A hydraulic damper in a prosthetic knee needs a valve body that lets oil out of its pressure chamber into the reservoir below once the chamber reaches 16 MPa. Take the chamber's floor as datum: it is 4 mm thick with a 10 mm hole, and nothing may stand out below it. The chamber is 22 mm wide, and the piston's lowest point comes down to 22.6 mm. An oil port, 3.3 mm wide, opens through the chamber's wall from 0.85 to 4.15 mm above the floor and must stay open. A coil spring, 17.3 mm inside and 20.5 mm outside, must stand centred on this body and presses with at least 47 N; the reservoir's pressure lifts with up to about 30 N. The body houses a 4 mm ball, a spring of 4.8 mm diameter that gives 28 N at 12.5 mm length, and a hollow M6 x 1 adjusting screw 5 mm long. Make 1,500 a year.

The spring's 28 N and the 16 MPa fix the throat: 28 / 16 = 1.75 mm², which is a 1.5 mm hole. Its lower edge is the ball's seat, so the body is tempered 42CrMo4, turned and oiled.

Ball, spring and screw stack up in a 5 mm bore that opens downward, with the M6 thread in its lower end. That puts the seat 17 mm above the floor and the top at 19 mm, 3.6 mm short of the piston. The stem is 10 mm wide, which leaves 2 mm of wall round the thread, and 1.8 mm in the groove under the flange.

The lower end is 10.03 mm, a light press in the 10 mm hole, and ends flush with the floor's underside. A flange of 21 mm, only 0.5 mm thick to stay below the oil port, lies under the big spring, so 47 N hold the body down against 30 N. Above it a 16.5 mm collar, 2.5 mm high, centres the coils.

The model, in CadQuery:

```python
"""Relief valve. The body of the relief valve, from the chamber to the reservoir: 28 N hold the ball on its seat. Its collar centres the big coil spring, which stands on its flange and holds it in. Heights count from 34 mm below the chamber's floor."""

import cadquery as cq

PRESS = 0.03  # interference of the lower end in the floor's hole
SPRING_SPIGOT_D, SPRING_SPIGOT_L = 16.5, 2.5
CHAMBER_FLOOR = 34
RESERVOIR_ROOF = 30
CHECK_D = 5
RELIEF_D = 10
RELIEF_TOP = 53
RELIEF_SEAT = 51
RELIEF_THROAT = 1.5
RELIEF_SCREW_TOP = 35.3
RELIEF_FLANGE_D, RELIEF_FLANGE_T = 21, 0.5  # lies under the big coil spring
SPRING_SEAT = CHAMBER_FLOOR + RELIEF_FLANGE_T

r, collar, step = (RELIEF_D + PRESS) / 2, SPRING_SPIGOT_D / 2, SPRING_SEAT + SPRING_SPIGOT_L
valve = (
    cq.Workplane("XZ")
    .moveTo(0, RESERVOIR_ROOF)
    .lineTo(r - 0.3, RESERVOIR_ROOF)
    .lineTo(r, RESERVOIR_ROOF + 0.6)
    # relief under the flange
    .lineTo(r, CHAMBER_FLOOR - 0.8)
    .lineTo(RELIEF_D / 2 - 0.2, CHAMBER_FLOOR - 0.8)
    .lineTo(RELIEF_D / 2 - 0.2, CHAMBER_FLOOR)
    .lineTo(RELIEF_FLANGE_D / 2, CHAMBER_FLOOR)
    .lineTo(RELIEF_FLANGE_D / 2, SPRING_SEAT)
    .lineTo(collar, SPRING_SEAT)
    .lineTo(collar, step - 0.5)
    .lineTo(collar - 0.5, step)
    .lineTo(RELIEF_D / 2 + 1, step)
    .tangentArcPoint((RELIEF_D / 2, step + 1), relative=False)
    .lineTo(RELIEF_D / 2, RELIEF_TOP - 0.5)
    .lineTo(RELIEF_D / 2 - 0.5, RELIEF_TOP)
    .lineTo(0, RELIEF_TOP)
    .close()
    .revolve(360, (0, 0), (0, 1))
)
valve = valve.cut(cq.Workplane("XY", origin=(0, 0, RESERVOIR_ROOF)).circle(RELIEF_THROAT / 2).extrude(RELIEF_TOP - RESERVOIR_ROOF))
valve = valve.cut(cq.Workplane("XY", origin=(0, 0, RESERVOIR_ROOF)).circle(CHECK_D / 2).extrude(RELIEF_SEAT - RESERVOIR_ROOF))
valve = valve.cut(cq.Workplane("XY", origin=(0, 0, RESERVOIR_ROOF)).circle(6 / 2).extrude(RELIEF_SCREW_TOP + 3 - RESERVOIR_ROOF))

result = valve
```
